A bookcase cabinet has a flat border, and this part closes it at the top and again at the floor. One design for both places would suit us.

Datum: the middle of its length, at the edge next to the opening. It runs across two columns whose outer faces are 585 mm from the middle, and meets stiles 18 mm thick, flush in front. Behind it lies a fixed panel with cams for bolts at 0 and ±350 mm, 16 mm from the datum edge. Each column has a cam at ±526 and an 8 mm dowel at ±476, both 57.5 mm from that edge.

At the bottom the floor is 119 mm from the datum edge, and 4 mm glides go under the part at ±560, each bearing about 260 N. At the top, someone may pull it forward with 200 N. The buyer fits it and takes it off again. 1600 a year.

The stiles and the glides settle the section: 18 mm thick and 115 mm high. The rail is a pine strip 1170 mm long, with the grain along it.

The bolts and dowels enter from behind and stay blind. Five 5 mm holes take the cam bolts and two 8 mm holes the dowels, all 12 mm deep, which leaves 6 mm in front. If the 200 N pull comes at one end, the rail bends and pries on the column's inner edge, 467 mm from the middle, which puts up to 200 x (585 - 467)/(526 - 467) = 400 N on the nearest bolt. Its thread, 6.2 mm across and 11 mm deep in pine, tears out at about 1000 N. The dowels stay dry and only place the rail, so it comes off when the cams are turned back.

The hole pattern is the same left and right, so the rail can be turned over to serve as plinth or top rail. Each one has the two pilots for the glide screws in its outer edge. On the top rail they face the ceiling, out of sight. The two long front corners are eased by 1.5 mm for the paint.

CAD program (CadQuery, mm):

```python
"""Face rail. The top rail and, turned over, the plinth."""

import cadquery as cq

WIDTH = 1170
THICK = 25
BOARD = 18
EASE = 1.5
STILE_W, RAIL_H = 118, 115
GLIDE_WEB = 3
GLIDE_X = 560
DOWEL_D = 8
DOWEL_FACE = 12
CAM_AXIS = 9
SYSTEM_D = 5
SYSTEM_DEPTH = 12
SMALL_SCREW = 20
SMALL_PILOT_D = 2
TIP_ROOM = 1  # a pilot runs on past its screw
RAIL_BOLT_X = (-350, 0, 350)
OPEN_W = WIDTH - 2 * STILE_W
COLUMN_X = (WIDTH - STILE_W) / 2

RAIL_DOWELS = [(s * (OPEN_W + BOARD) / 2, RAIL_H / 2) for s in (-1, 1)]
TOP_BOLTS = [(x, THICK - CAM_AXIS) for x in RAIL_BOLT_X]
TOP_BOLTS += [(s * COLUMN_X, RAIL_H / 2) for s in (-1, 1)]  # each column's bolt meets the middle of the rail's height
PLINTH_GLIDES = [(s * GLIDE_X, 0) for s in (-1, 1)]


def eased(width, thickness):
    """Section of a board, from its front edge backward, with the two front corners eased."""
    t = thickness / 2
    return [(0, t - EASE), (0, EASE - t), (EASE, -t), (width, -t), (width, t), (EASE, t)]


rail = (
    cq.Workplane("YZ", origin=(0, -BOARD, RAIL_H / 2))
    .polyline(eased(BOARD, RAIL_H))
    .close()
    .extrude(WIDTH / 2, both=True)
)

# Dowels and bolts enter from the back face
back = cq.Workplane("XZ")
rail = rail.cut(back.pushPoints(RAIL_DOWELS).circle(DOWEL_D / 2).extrude(DOWEL_FACE))
rail = rail.cut(back.pushPoints(TOP_BOLTS).circle(SYSTEM_D / 2).extrude(SYSTEM_DEPTH))

# Glide screws start in the web of the glide, clear of the rail's edge
rail = rail.cut(
    cq.Workplane("XY", origin=(0, -BOARD / 2, RAIL_H + GLIDE_WEB))
    .pushPoints(PLINTH_GLIDES)
    .circle(SMALL_PILOT_D / 2)
    .extrude(-(SMALL_SCREW + TIP_ROOM))
)

result = rail
```
